This gear turns the input of a robot's main reducer and leaves the middle free for a fixed cable pipe of 100 mm. A pinion of module 2 with 29 teeth, 29 mm wide, drives it at 168 mm centres. Heights are from the reducer's input flange: the flange is 190 mm across, with a centring collar of 129.96 mm that stands up 5 mm. Six M8 threads go through the flange, which is 16 mm thick, evenly spaced on a 170 mm circle. A ball bearing of 120 x 150 x 16 mm sits on the gear from 29 to 45 mm. The housing leaves a room 300 mm across, with its ceiling at 28 mm outside the bearing. The gear carries 144 N m without end and 259 at peak, at up to 564 rpm, in grease. Backlash should be about 0.08 mm. Output is 1,500 a year.

The centres and the pinion settle the teeth: 168 mm at module 2 makes 168 teeth in all, so this gear has 139 and is 282 mm over its tips.

At peak the teeth carry 259 / 0.139 = 1,860 N. On a face of 25 mm that gives a flank pressure of about 475 x √(1,860 / (25 x 58) x 1.21) = 590 MPa. Tempered 42CrMo4 bears that without case-hardening, so the teeth can be finish-hobbed and need no flank grinding. Nitriding afterwards protects them against wear.

The blank is turned from a ring. Its seats are ground first and the teeth hobbed on them, so that both run true together. A 130 mm recess, 6 mm deep, centres it on the collar, and six M8 screws with sunk heads hold it. The bore is 104 mm, 2 mm clear of the pipe all round. A 128 mm shoulder sets the bearing's inner ring 4 mm above the teeth.

The model, in CadQuery:

```python
"""Centre gear. The face of the reducer's input flange, from which the brief counts heights, is z = 375 here."""

import math
import cadquery as cq

EDGE = 0.5
TIGHT = 0.01  # k5 under a gear or a turning bearing ring
CLEAR = 9
HEAD = (13, 6)  # ISO 4762: head, socket
module, teeth, z0, z1 = 2, 139, 375, 400
backlash = 0.04  # of each tooth
bolt_circle, bolt_count = 170, 6
CENTRE_BEARING_Z = 404
top = 420


def polar(r, degrees):
    return r * math.cos(math.radians(degrees)), r * math.sin(math.radians(degrees))


def half_tooth(r):
    """Half the angle of a 20 degree involute tooth at radius r."""
    pitch_r, involute = module * teeth / 2, lambda a: math.tan(a) - a
    base = pitch_r * math.cos(math.radians(20))
    return math.degrees((math.pi * module / 2 - backlash) / (2 * pitch_r) + involute(math.radians(20)) - involute(math.acos(min(base / r, 1))))


def flank(r, side):
    """A point on either side of the tooth gap next to +x."""
    return polar(r, 180 / teeth + side * (180 / teeth - half_tooth(r)))


# (radius, z) of the turned piece, with every outer corner broken
tip_r = module * (teeth + 2) / 2
shoulder_r, seat_r = 128 / 2, (120 + TIGHT) / 2
recess_r, bore_r, recess_z = 130 / 2, 104 / 2, 381
outside = [
    (tip_r - EDGE, z0), (tip_r, z0 + EDGE), (tip_r, z1 - EDGE), (tip_r - EDGE, z1),
    (shoulder_r, z1), (shoulder_r, CENTRE_BEARING_Z - EDGE), (shoulder_r - EDGE, CENTRE_BEARING_Z),
    (seat_r, CENTRE_BEARING_Z), (seat_r, top - EDGE), (seat_r - EDGE, top),
]
inside = [
    (recess_r + EDGE, z0), (recess_r, z0 + EDGE), (recess_r, recess_z),
    (bore_r + EDGE, recess_z), (bore_r, recess_z + EDGE), (bore_r, top - EDGE), (bore_r + EDGE, top),
]
blank = cq.Workplane("XZ").polyline(outside + inside[::-1]).close().revolve(360, (0, 0, 0), (0, 1, 0))

# The tooth gaps; a tooth stands on +x
root, tip = module * (teeth / 2 - 1.25), module * (teeth / 2 + 1.25)
middle = (root + tip) / 2
gap = (
    cq.Workplane("XY", origin=(0, 0, z0))
    .moveTo(*flank(root, -1))
    .threePointArc(flank(middle, -1), flank(tip, -1))
    .lineTo(*flank(tip, 1))
    .threePointArc(flank(middle, 1), flank(root, 1))
    .close()
    .extrude(z1 - z0)
)
gaps = cq.Workplane("XY").polarArray(0, 0, 360, teeth).eachpoint(lambda loc: gap.val().moved(loc))
piece = blank.cut(gaps)

# Centre gear screws; they straddle the x axis
result = (
    piece.copyWorkplane(cq.Workplane("XY", origin=(0, 0, z1)))
    .polarArray(bolt_circle / 2, 180 / bolt_count, 360, bolt_count)
    .cboreHole(CLEAR, HEAD[0] + 1.5, 9)
)
```
